The eyes, lids and upper mouth of an android head are aligned on the bench and then dropped into the skull as one unit. Design the base that joins them.

Head datum, mm: x right, z forward.

- Lies on the skull's floor, which ends at z = 131. M3 screws come up through it at (±40, 100) and (±40, 122).
- On top: two lid brackets, screws at (±29, 100) and (±29, 122), and the eye bridge, (±9, 135).
- Underneath, ahead of the floor: the upper mouth's bracket, (±20, 141). These eight screws are 2.9 mm and thread into the brackets. Under the lid brackets the floor has 7 mm holes for the screws' heads.
- Three servos stand up through the floor within x = ±20, z = 100 to 127.
- Room: x = ±46, z = 94 to 158, between the floor's cable grommets and the ears of the mouth's bracket. The neighbours allow 2 mm of height.
- Load: a bite pushes the upper teeth up with 28 N at z = 172.
- 30 a year.

Everything here meets flat faces, so a flat plate does the job. At 2 mm, aluminium 5052 stays inside the height allowed.

It is U-shaped. Two legs lie on the floor beside the servos, with a gap 42 mm wide between them, and join in front at z = 128. From there the plate runs on to z = 156, 25 mm beyond the floor, to carry the mouth's bracket from above.

The bite bends that overhang. At the front fixing screws the moment is 28 N × 50 mm = 1.4 N·m. The two legs, less their holes, are 34 mm wide there, which gives about 61 MPa, under half of the sheet's yield strength.

The four fixing holes are 4.2 mm for pressed-in M3 nuts, because nobody can hold a loose nut once the unit is in the skull. The other eight are plain 3.2 mm holes. Laser cutting makes the outline in one pass without a tool, and the holes are drilled.

The model, in FreeCAD:

```python
"""Eye plate. Its x is the head's x and its y the head's z; its own z runs down, from the top face at 0 to the floor."""

import FreeCAD as App
import Part
from FreeCAD import Vector

CLINCH_HOLE = 4.2
SHEET = 2
EYE_PLATE_SCREWS = [(40, 100), (40, 122)]
BRACKET_SCREWS, BRIDGE_SCREW, LIP_BRACKET_SCREW = [(29, 100), (29, 122)], (9, 135), (20, 141)


def paired(points):
    """Points and their mirror images, in order round an outline."""
    return list(points) + [(-u, v) for u, v in reversed(points)]


def prism(points, radius, height):
    """A plate with rounded corners, extruded along z."""
    corners = [Vector(u, v, 0) for u, v in points]
    face = Part.Face(Part.makePolygon(corners + corners[:1]))
    solid = face.extrude(Vector(0, 0, height))
    upright = [e for e in solid.Edges if e.BoundBox.ZLength > height / 2]
    return solid.makeFillet(radius, upright)


def holes(shape, points, d):
    """Drills holes through the sheet."""
    return shape.cut([Part.makeCylinder(d / 2, SHEET + 2, Vector(u, v, -1)) for u, v in points])


part = prism(paired([(21, 128), (21, 94), (45.5, 94), (45.5, 132), (25, 145), (22, 156)]), 2, SHEET)
part = holes(part, paired(EYE_PLATE_SCREWS), CLINCH_HOLE)
part = holes(part, paired(BRACKET_SCREWS + [BRIDGE_SCREW, LIP_BRACKET_SCREW]), 3.2)

result = part
Part.show(result)
```
